An acoustic beacon stands on top of an underwater vehicle, where hands, ropes and boat sides can hit it. Design a guard for it.

- The beacon is 42 mm across and 52 mm high. It stands on a steel bracket 3 mm thick.
- The bracket has two 6.6 mm holes, 56 mm apart, with the beacon midway between them. Both its faces can be reached there.
- Sound must leave upward and to all sides with as little in its way as possible.
- A push of 50 N on the guard's top, from any side, must not bend it for good.
- It must come off with hand tools, so that the beacon can be changed.
- Salt water, no upkeep.
- 30 a year.

A cap or cage would stand in the way of the sound, so I use a single hoop of round bar over the beacon. Stainless 316, 6 mm thick, needs no coating.

It is bent with two corners of 12 mm radius to legs 56 mm apart. That leaves 4 mm beside the beacon, and 5 mm above it with the bar's middle 60 mm over the bracket.

Each leg ends in an M6 thread, 17 mm long, of which 10 mm lie below the bracket's top. One nut above the bracket and one below clamp it, so the height can be set and two spanners take it off.

The weakest place is the thread just above the upper nut. A push of 50 N across the hoop gives each leg 25 N at 55 mm, and on a core of 4.8 mm that is about 130 MPa. The steel yields at some 205 MPa. Thinner bar with an M5 thread would yield.

The model, in CadQuery:

```python
"""Beacon hoop."""

import cadquery as cq

HOOP_D = 6
HOOP_W = 56
HOOP_H = 60
HOOP_R = 12
HOOP_BELOW = 10
HOOP_SIZE = (HOOP_D, HOOP_W, HOOP_H, HOOP_R, HOOP_BELOW)


def bent_hoop(wire, width, height, radius, below):
    path = (
        cq.Workplane("XZ")
        .moveTo(-width / 2, -below)
        .lineTo(-width / 2, height - radius)
        .tangentArcPoint((-width / 2 + radius, height), relative=False)
        .lineTo(width / 2 - radius, height)
        .tangentArcPoint((width / 2, height - radius), relative=False)
        .lineTo(width / 2, -below)
        .wire()
    )
    return (
        cq.Workplane("XY", origin=(-width / 2, 0, -below))
        .circle(wire / 2)
        .sweep(path)
    )


result = bent_hoop(*HOOP_SIZE)
```
